In a servo's gear train, this pinion carries a brass wheel and drives the next one while turning on a fixed 1.99 mm hardened pin. Stall torque is 0.028 N m and top speed 4,650 rpm, in grease.

With z = 0 at the fixed brass flange that it runs on:
- The brass wheel it carries is 1.0 mm thick with a 3.00 mm H6 bore, and belongs at z 0.1 to 1.1. It must never slip.
- It drives a brass wheel of 48 teeth, module 0.3, 20°, shift -0.4, at 9.00 mm between axes, face z 1.55 to 2.95.
- The next gear on the pin rests on top of it at z = 3.3.

Annual quantity: 20,000. Keep the number of operations down.

The centre distance gives 60 - 48 = 12 teeth. A shift of +0.4 clears the undercut limit of about 0.30 and keeps the axes at 9.00 mm. Tips are cut to 4.36 mm.

The teeth carry 0.028 / 0.0018 = 15.6 N over 1.4 mm. That does not call for case-hardening, so I use 42CrMo4 bar bought at 30 HRC. It is turned, reamed and hobbed with no heat treatment afterwards, so nothing distorts. The wall between tooth root and bore is 0.53 mm.

The wheel presses onto a round 3.015 mm seat with a 0.3 mm lead-in and stops against the ends of the teeth at z = 1.1. The seat stands 0.1 mm through the wheel, so steel, not the wheel's face, runs on the flange.

The bore is 2.02 mm because pressing on the wheel closes it by about 0.005 mm. The overall length, 3.3 mm, is held to 0.02 mm because it counts in the end play.

The model, in CadQuery:

```python
"""First pinion."""

import math
import cadquery as cq

LEAD_IN, LEAD_SIDE = 0.3, 0.1  # length of a lead-in, and what it takes off a side of a thin piece


class Gear:
    def __init__(self, module, teeth, shift, angle=20, blank=0, backlash=0.02):
        self.module = module
        self.teeth = teeth
        self.shift = shift
        self.angle = angle
        self.blank = blank  # outside diameter, where the tips are cut short
        self.backlash = backlash  # off each tooth

    @property
    def tip_d(self):
        return self.blank or self.module * (self.teeth + 2 + 2 * self.shift)

    @property
    def root_d(self):
        return self.module * (self.teeth - 2.5 + 2 * self.shift)


FIRST_PINION = Gear(0.3, 12, 0.4, blank=4.36)
BORE_CHAMFER = 0.15
FIRST_L = 3.3
FIRST_WHEEL_T = 1
FIRST_BORE = 2.02  # its wheel closes it by 0.005
PROUD = 0.1  # each pinion stands this far through its wheel, as a thrust face
SMALL_SEAT_D = 3
SMALL_PRESS = 0.015


def polar(r, a):
    return r * math.cos(a), r * math.sin(a)


def flank(gear, low, high, count=6):
    """(radius, half angle of the tooth) along an involute flank."""
    alpha = math.radians(gear.angle)
    base = gear.module * gear.teeth * math.cos(alpha) / 2
    thick = gear.module * (math.pi / 2 + 2 * gear.shift * math.tan(alpha)) - gear.backlash
    roll = lambda a: math.tan(a) - a
    radii = [low + (high - low) * k / (count - 1) for k in range(count)]
    return [(r, thick / (gear.module * gear.teeth) + roll(alpha) - roll(math.acos(min(base / r, 1)))) for r in radii]


def gear_outline(gear, z):
    """Involute teeth with round roots; a tooth stands on +x."""
    root, tip, pitch = gear.root_d / 2, gear.tip_d / 2, math.tau / gear.teeth
    side = flank(gear, root + gear.module / 4, tip)
    outline = cq.Workplane("XY", origin=(0, 0, z))
    for k in range(gear.teeth):
        rise = [polar(r, k * pitch - a) for r, a in side]
        fall = [polar(r, k * pitch + a) for r, a in reversed(side)]
        outline = (
            outline.spline(rise)
            .threePointArc(polar(tip, k * pitch), fall[0])
            .spline(fall)
            .threePointArc(polar(root, (k + 0.5) * pitch), polar(side[0][0], (k + 1) * pitch - side[0][1]))
        )
    return outline.close()


def turned(*profile):
    """A solid of revolution about z through (diameter, z) corners."""
    return (
        cq.Workplane("XZ")
        .polyline([(d / 2, z) for d, z in profile])
        .close()
        .revolve(360, (0, 0, 0), (0, 1, 0))
    )


def seat_profile(d, end, shoulder):
    """(diameter, z) along a wheel's seat, from its lead-in to the ends of the pinion's teeth."""
    return [(d - 2 * LEAD_SIDE, end), (d, end + math.copysign(LEAD_IN, shoulder - end)), (d, shoulder)]


shoulder = FIRST_WHEEL_T + PROUD
teeth = gear_outline(FIRST_PINION, shoulder).extrude(FIRST_L - shoulder)
seat = turned((0, 0), *seat_profile(SMALL_SEAT_D + SMALL_PRESS, 0, shoulder), (0, shoulder))

result = (
    teeth.union(seat)
    .faces("<Z")
    .workplane(origin=(0, 0, 0))
    .hole(FIRST_BORE)
    .faces("<Z")
    .edges(cq.selectors.RadiusNthSelector(0))
    .chamfer(BORE_CHAMFER)
)
```
